This half closes a greased gear case at x = 0 and extends toward +x. Places are (y, z), mm.

Pins stand in the left half: 3 mm at (16.1, 55.4) and (3, 80), 2 mm at (38, 53.5), (42.7, 66.4) and (41.5, 80.1). They end at x 28.8, the second at 22.7. Parts on them reach x 18, 13.4, 20.5, 23.2 and 25.9. The first pin sees about 50 N in a jam.

Hold down a 20.1 × 15.1 motor can at (40.3, 93.8), turned 5°, front end x 17.7; a 6 mm spring at (17.2, 82); and a switch at (15.1, 98.6), top x 2.9.

An 8 mm rod, the striker, slides at x 0 through (0, 47.4), falling 30° rearward, toward +y. Its 14 mm rubber washer stops on the front wall at (−9.1, 52.7), and its 11 mm spring bears on the rear wall at (31.8, 29). There two horns of the other half, 1.5 thick, 4.95 above and below the rod's axis, lean out through the rear wall and have left it by x 6. A 3.2 thick gate swings 32° about (3, 80), out through the front and the top.

Screws, 2.6 × 8, arrive from the left at (56, 49.6), (59.3, 95), (27.3, 112.3) and (−12.3, 30.9). A base post stands at x 36.7, y 11.5, top z 20.5. Housing radius: 65.8. 50,000 a year.

Everything is laid into the other half first, so this one must find five pin ends and trap the loose parts as it closes. A straight pull along x in ABS suits that.

Each pin enters a blind hole in a boss that stops 0.2 mm short of the part running on it. No clips are needed, and grease stays in. The gate pin ends 6 mm lower, so its boss is cored from behind to avoid a thick lump.

A yoke takes the last 4.2 mm of the motor can, and two ribs stop 0.2 mm from its end. Two blades reach down to keep the spring and switch in place. Half holes at the split guide the rod with 0.15 mm of clearance, and a slit passes the gate; its ends limit the swing.

Four ears carry 4.2 mm dowels with the screw pilots inside them, so the halves align before they are tightened. Walls are 1.8 mm, and a slotted foot sits on the base post.

The part in build123d (millimetres):

```python
"""Right case. The program's x, y and z are the brief's y, z and x."""

import math
from build123d import *

BALL_D = 40  # ITTF ball
BALL_R = BALL_D / 2
DRAFT = 0.6  # degrees, on hidden walls and bosses
SLOPE = math.tan(math.radians(DRAFT))
WINDOW_LEAN = 3


def polar(centre, radius, angle):
    return centre[0] + radius * math.cos(math.radians(angle)), centre[1] + radius * math.sin(math.radians(angle))


PILOT_D = 2.1
CLEAR_D = 2.9
SHOT_ANGLE = 30
SEAT, WAITING = (-46.8, 74.4), (-21.8, 111)  # (y, z) of the ball about to be shot, and of the next one, which the gate holds back


def shot(back, up):
    """(y, z) of a point so far behind the seated ball, along the shot, and so far above it."""
    return polar(polar(SEAT, back, -SHOT_ANGLE), up, 90 - SHOT_ANGLE)


PINION_TEETH = 10
WHEEL_TEETH = 45
FINE = 0.5
COARSE = 0.8
FINE_CENTRES, COARSE_CENTRES = (m * (PINION_TEETH + WHEEL_TEETH) / 2 for m in (FINE, COARSE))
COCK_BACK, COCK_UP = 64, 15
TRAIN_ANGLES = (-5, 70, 95, 95)  # from each axis to the next faster one
COCK_AT = shot(COCK_BACK, COCK_UP)
GEAR3_AT = polar(COCK_AT, COARSE_CENTRES, TRAIN_ANGLES[0])
GEAR2_AT = polar(GEAR3_AT, FINE_CENTRES, TRAIN_ANGLES[1])
GEAR1_AT = polar(GEAR2_AT, FINE_CENTRES, TRAIN_ANGLES[2])
MOTOR_AT = polar(GEAR1_AT, FINE_CENTRES, TRAIN_ANGLES[3])
LUG_X, CAM_X, COCK_WHEEL_X, COCK_WHEEL_W = 7.5, 11, 14, 4
WHEEL_W, WHEEL_STEP, GEAR3_WHEEL_X, END_PLAY = 2, 2.7, 18.5, 0.2
GEAR2_WHEEL_X, GEAR1_WHEEL_X = GEAR3_WHEEL_X + WHEEL_STEP, GEAR3_WHEEL_X + 2 * WHEEL_STEP
FINE_PINION_W = WHEEL_STEP + END_PLAY
COARSE_PINION_W = GEAR3_WHEEL_X - COCK_WHEEL_X + END_PLAY
HUB_D = 6.4
GEAR_PIN_D, GEAR_PIN_L, MAIN_PIN_D, MAIN_PIN_L = 2, 20, 3, 30  # ISO 2338
PIN_SLIP = 0.04
ROD_D = 8
STOP_AT = 43.5
TAB_AT = 55.8
TAB_T = 3
SPRING_FITTED = 32
SPRING_AT = TAB_AT + TAB_T
HORN_UP = 4.95
HORN_T = 1.5
HORN_H = 14
GATE_AT, GATE_W, ARM_W, GATE_SWING, GATE_OVERRUN = (3, 80), 3.2, 3, 32, 1.2
CRADLE_FROM = -75
FINGER_R = 48
FINGER_FROM = 75
HEEL_R, HEEL_ANGLE, HEEL_D = 9, 45, 4  # the post on which the gate's spring bears
GATE_SPRING_D = 6
GATE_SPRING_FITTED = 14
GATE_SPRING_ANGLE = HEEL_ANGLE + GATE_SWING / 2 - 90
HEEL = polar(GATE_AT, HEEL_R, HEEL_ANGLE)
GATE_SPRING_ENDS = [polar(HEEL, HEEL_D / 2 + length, GATE_SPRING_ANGLE) for length in (0, GATE_SPRING_FITTED)]
PARK_SIZE = (12.8, 6.5, 5.8)
PARK_HINGE = (-5.4, 5.3)
PARK_LEVER = (17, 0.3, 3.2)
PARK_PRESSED = 1
PARK_R, PARK_TURN = 11.3, -111  # where on the finger's arm the lever's tip bears, and how the switch lies
CASE_WALL, CASE_LEFT, CASE_RIGHT, CASE_BOTTOM, CASE_TOP = 1.8, -7.3, 29, 20, 109
CASE_CORNER, CASE_FILLET, ROOT_FILLET = 3.5, CASE_WALL / 2, 0.5  # radii of the outline, between floor and wall, and at the roots of ribs
CASE_FRONT, CASE_REAR = STOP_AT - CASE_WALL, SPRING_AT + SPRING_FITTED + CASE_WALL
CASE_OUTLINE = [(-3, CASE_BOTTOM), shot(CASE_REAR, -9.3), shot(CASE_REAR, 7.5), (48, 40), (58, 62), (58, 80),
                (54, CASE_TOP), (0.6, CASE_TOP), (0.6, 96), (-6.7, 81), shot(CASE_FRONT, 8), shot(CASE_FRONT, -10)]
BUSH_D, BUSH_L = 13, 2  # backs the front wall where the striker is stopped
EAR_SIDES = (3, 5, 6, 11)
EAR_R = 3.3
EAR_LEFT = 2.8
EAR_RIGHT = 8
DOWEL_D = 4.2
DOWEL_H = 1
CASE_SCREWS = [(-15, 3), (-15, 20), (36.7, 11.5)]
FLANGE_Z, FLANGE_T = CASE_BOTTOM + 0.5, 2
MOTOR_D = 20.1
MOTOR_FLATS = 15.1
MOTOR_L = 25
MOTOR_X = CASE_LEFT + MOTOR_L
MOTOR_TURN = TRAIN_ANGLES[3] - 90
YOKE_X = 13.5
UP = (Align.CENTER, Align.CENTER, Align.MIN)


def taper(at, z0, z1, r0, r1=None, mode=Mode.ADD):
    """An upright cylinder or cone, r0 at z0 and r1 at z1."""
    (low, r_low), (high, r_high) = sorted([(z0, r0), (z1, r0 if r1 is None else r1)])
    with Locations((*at, low)):
        if r_low == r_high:
            Cylinder(r_low, high - low, align=UP, mode=mode)
        else:
            Cone(r_low, r_high, high - low, align=UP, mode=mode)


def boss(at, root, tip, radius, mode=Mode.ADD):
    """A drafted boss or core pin that has this radius at its tip."""
    taper(at, root, tip, radius + abs(tip - root) * SLOPE, radius, mode)


def limb(a, radius_a, b, radius_b):
    """A tapered bar of the gate between two round ends, given in (y, z)."""
    side = math.degrees(math.acos((radius_a - radius_b) / math.dist(a, b)))
    way = math.degrees(math.atan2(b[1] - a[1], b[0] - a[0]))
    with BuildSketch() as bar:
        with BuildLine():
            root, tip = CenterArc(a, radius_a, way + side, 360 - 2 * side), CenterArc(b, radius_b, way - side, 2 * side)
            Line(root @ 1, tip @ 0)
            Line(tip @ 1, root @ 0)
        make_face()
    return bar.sketch


PADDLE_X, PADDLE_W = CAM_X + END_PLAY, COCK_WHEEL_X - CAM_X - 4 * END_PLAY
CRADLE_R, ARM_ROOT_R = BALL_R + ARM_W / 2, HUB_D / 2 - 0.3


def cradle_arm():
    return limb(GATE_AT, ARM_ROOT_R, polar(WAITING, CRADLE_R, CRADLE_FROM), ARM_W / 2)


def finger_arm():
    return limb(GATE_AT, ARM_ROOT_R, polar(GATE_AT, FINGER_R, FINGER_FROM), ARM_W / 2)


def ear_place(side, out):
    a, b = CASE_OUTLINE[side], CASE_OUTLINE[(side + 1) % len(CASE_OUTLINE)]
    return polar(((a[0] + b[0]) / 2, (a[1] + b[1]) / 2), out, math.degrees(math.atan2(b[1] - a[1], b[0] - a[0])) - 90)


EARS = [ear_place(side, EAR_R) for side in EAR_SIDES]
SHOT_FRAME = Location(SEAT, -SHOT_ANGLE)  # in the case: x back along the shot
SPRING_SEAT = Location(GATE_SPRING_ENDS[1], GATE_SPRING_ANGLE)
PARK_TOUCH = polar(polar(GATE_AT, PARK_R, FINGER_FROM), ARM_ROOT_R - (ARM_ROOT_R - ARM_W / 2) * PARK_R / FINGER_R, FINGER_FROM - 90)
PARK_TIP = polar(polar(PARK_HINGE, PARK_LEVER[0], PARK_PRESSED), PARK_LEVER[1] / 2, PARK_PRESSED + 90)
PARK_FRAME = Location(PARK_TOUCH, PARK_TURN) * Rot(180, 0, 0) * Pos(*PARK_TIP).inverse()
SHAFTS = [(COCK_AT, MAIN_PIN_D, LUG_X, COCK_WHEEL_X + COCK_WHEEL_W),
          (GEAR3_AT, GEAR_PIN_D, GEAR3_WHEEL_X - COARSE_PINION_W, GEAR3_WHEEL_X + WHEEL_W),
          (GEAR2_AT, GEAR_PIN_D, GEAR2_WHEEL_X - FINE_PINION_W, GEAR2_WHEEL_X + WHEEL_W),
          (GEAR1_AT, GEAR_PIN_D, GEAR1_WHEEL_X - FINE_PINION_W, GEAR1_WHEEL_X + WHEEL_W),
          (GATE_AT, MAIN_PIN_D, -GATE_W / 2, PADDLE_X + PADDLE_W)]
PIN_FEET = [CASE_RIGHT - END_PLAY - MAIN_PIN_L, *[CASE_RIGHT - END_PLAY - GEAR_PIN_L] * 3, CASE_LEFT]
PIN_HEADS = [foot + (MAIN_PIN_L if pin == MAIN_PIN_D else GEAR_PIN_L) + END_PLAY for (_, pin, _, _), foot in zip(SHAFTS, PIN_FEET)]


def case_outline(depth):
    with BuildSketch() as outline:
        Polygon(*CASE_OUTLINE, align=None)
        fillet(outline.vertices(), CASE_CORNER)
        if depth:
            offset(amount=-depth)
    return outline.sketch


def case_body(side, depth):
    """The left (-1) or right (1) half filled, this deep under its outside."""
    with BuildPart() as body:
        extrude(case_outline(depth), CASE_RIGHT + CASE_WALL - depth if side > 0 else CASE_LEFT - CASE_WALL + depth, taper=DRAFT)
        fillet(body.faces().sort_by(Axis.Z)[-1 if side > 0 else 0].edges(), CASE_FILLET + CASE_WALL - depth)
    return body.part


def case_openings():
    """The striker's two guide holes, the right half's notches for the horns, and the gate's slit, whose ends are its stops."""
    pivot = Axis((*GATE_AT, 0), (0, 0, 1))
    with BuildSketch() as bounds:
        Polygon(*CASE_OUTLINE, align=None)
        offset(amount=0.4)
    with BuildPart() as openings:
        for back in (CASE_FRONT, CASE_REAR):
            with Locations(SHOT_FRAME * Location((back, 0, 0), (0, 90, 0))):
                Cylinder(ROD_D / 2 + 0.15, 2 * (BUSH_L + 1))
        with BuildSketch():
            with Locations(SHOT_FRAME * Pos(CASE_REAR - CASE_WALL / 2, 0)), GridLocations(0, 2 * HORN_UP - 0.6, 1, 2):
                Rectangle(CASE_WALL + 2, HORN_T + 1.8)
        extrude(amount=HORN_H / 2, taper=WINDOW_LEAN)
        with BuildSketch():
            Polygon(GATE_AT, polar(GATE_AT, FINGER_R - 5, FINGER_FROM), polar(GATE_AT, FINGER_R, 110), polar(GATE_AT, 15, 185), align=None)
            add([cradle_arm().rotate(pivot, GATE_SWING), finger_arm().rotate(pivot, -GATE_OVERRUN)])
            add(bounds.sketch, mode=Mode.INTERSECT)
        extrude(amount=GATE_W / 2 + 0.4, both=True)
    return openings.part


def case_shell(side):
    """A case half with its ears, its foot and its openings."""
    wall = CASE_RIGHT + CASE_WALL if side > 0 else CASE_LEFT - CASE_WALL
    screws = [(x, y) for x, y in CASE_SCREWS if x * side > 0]
    with BuildPart() as half:
        with Locations(SHOT_FRAME * Location((CASE_FRONT - BUSH_L, 0, 0), (0, 90, 0))):
            Cone(BUSH_D / 2 - 0.5, BUSH_D / 2, BUSH_L + 1, align=UP)
        split(bisect_by=Plane.XY, keep=Keep.TOP if side > 0 else Keep.BOTTOM)
        add(case_body(side, 0))
        for index in EAR_SIDES:
            a, b = ear_place(index, EAR_R), ear_place(index, 0)
            with BuildSketch():
                with Locations(((a[0] + b[0]) / 2, (a[1] + b[1]) / 2)):
                    SlotCenterToCenter(EAR_R, 2 * EAR_R, rotation=math.degrees(math.atan2(b[1] - a[1], b[0] - a[0])))
            extrude(amount=EAR_RIGHT if side > 0 else -EAR_LEFT, taper=DRAFT)
        middle, reach, rounded = CASE_SCREWS[2][1], abs(screws[0][0] - wall), CASE_FILLET + CASE_WALL
        with BuildSketch(Plane.XY.offset(wall - side * rounded)):  # the foot grows out of the rounded edge
            with Locations((middle, FLANGE_Z + FLANGE_T / 2)):
                Rectangle(24.4, FLANGE_T + 2 * (rounded + reach) * SLOPE)
        extrude(amount=side * (rounded + reach + 3.5), taper=DRAFT)
        add(case_body(side, CASE_WALL), mode=Mode.SUBTRACT)
        add(case_openings(), mode=Mode.SUBTRACT)
        with BuildSketch(Plane.XZ.offset(-FLANGE_Z + 1)):  # open slots for the screws
            with Locations(*[(y, x + side * 5) for x, y in screws]):
                SlotCenterToCenter(10, CLEAR_D, rotation=90)
        extrude(amount=-FLANGE_T - 2, mode=Mode.SUBTRACT)
        for shift in ((-8, 8) if side > 0 else (0,)):  # gussets
            for z, size in ((wall, (1.3, 8)), (wall + side * (reach + 2), (1, 1.5))):
                with BuildSketch(Plane.XY.offset(z)):
                    with Locations((middle + shift, FLANGE_Z + 1)):
                        Rectangle(*size, align=(Align.CENTER, Align.MIN))
            loft(ruled=True)
    return half.part


def motor_outline(extra, corner=0):
    with BuildSketch() as outline:
        Circle(MOTOR_D / 2 + extra)
        Rectangle(2 * MOTOR_D, MOTOR_FLATS + 2 * extra, mode=Mode.INTERSECT)
        if corner:
            fillet([vertex for vertex in outline.vertices() if abs(vertex.Y) > 1], corner)
    return outline.sketch


def round_roots(part, floor):
    """Fillets the edges that the last feature has left on a case half's floor."""
    fillet(part.edges(Select.LAST).filter_by_position(Axis.Z, floor - 0.01, floor + 0.01), ROOT_FILLET)


def motor_yoke():
    """Takes the can's front end, and is open toward the first gear. Its two ribs keep the motor in its cup."""
    mouth, height = Pos(0, 0, YOKE_X), CASE_RIGHT - YOKE_X
    with BuildPart() as yoke:
        extrude(motor_outline(2.6).moved(Pos(0, 0, CASE_RIGHT)), CASE_WALL / 2)  # the patch of floor on which it stands
        extrude(motor_outline(1.4, 2.2).moved(mouth), height, taper=-DRAFT)
        round_roots(yoke, CASE_RIGHT)
        extrude(motor_outline(0.06, 0.8).moved(mouth), height, taper=DRAFT, mode=Mode.SUBTRACT)
        round_roots(yoke, CASE_RIGHT)
        extrude(motor_outline(0.5, 1.3).moved(mouth), 0.8, taper=33, mode=Mode.SUBTRACT)
        split(bisect_by=Plane((0, -4.5, YOKE_X), z_dir=(0, 1, SLOPE)))
        with BuildSketch(Plane.XY.offset(CASE_RIGHT)):
            with GridLocations(MOTOR_D - 3.5, 0, 2, 1):
                Rectangle(4.5, 1.5)
        extrude(amount=MOTOR_X + END_PLAY - CASE_RIGHT, taper=DRAFT)
    return yoke.part.moved(Location(MOTOR_AT, MOTOR_TURN))


with BuildPart() as case:
    add(case_shell(1))
    for at in EARS:  # each ear's spigot is a dowel
        taper(at, -DOWEL_H, 0, DOWEL_D / 2 - 0.1, DOWEL_D / 2)
        boss(at, -DOWEL_H, EAR_RIGHT, PILOT_D / 2 - 0.07, Mode.SUBTRACT)
    for (at, pin, _, high), head in zip(SHAFTS, PIN_HEADS):
        tip = high + END_PLAY
        boss(at, CASE_RIGHT, tip, pin / 2 + (1.6 if pin == MAIN_PIN_D else 0.95))
        boss(at, tip, head, (pin + PIN_SLIP) / 2, Mode.SUBTRACT)
        taper(at, tip, tip + 0.3, pin / 2 + 0.35, (pin + PIN_SLIP) / 2, Mode.SUBTRACT)
        if head < CASE_RIGHT - 1:
            boss(at, CASE_RIGHT + CASE_WALL, head + 1.5, pin / 2 + 0.2, Mode.SUBTRACT)
    add(motor_yoke())
    # blades that keep the gate's spring in its trough and the park switch on its pegs
    for place, turn, tip in ((SPRING_SEAT * Pos(-GATE_SPRING_FITTED / 2, 0), GATE_SPRING_ANGLE, GATE_SPRING_D / 2 + END_PLAY), (PARK_FRAME * Pos(1.4, 2.5), PARK_TURN, PARK_SIZE[2] / 2 + 0.1)):
        with BuildSketch(Plane.XY.offset(CASE_RIGHT)):
            with Locations(place.position):
                Rectangle(10, 1.7, rotation=turn)
        extrude(amount=tip - CASE_RIGHT, taper=DRAFT)
        round_roots(case, CASE_RIGHT)

result = case.part
```
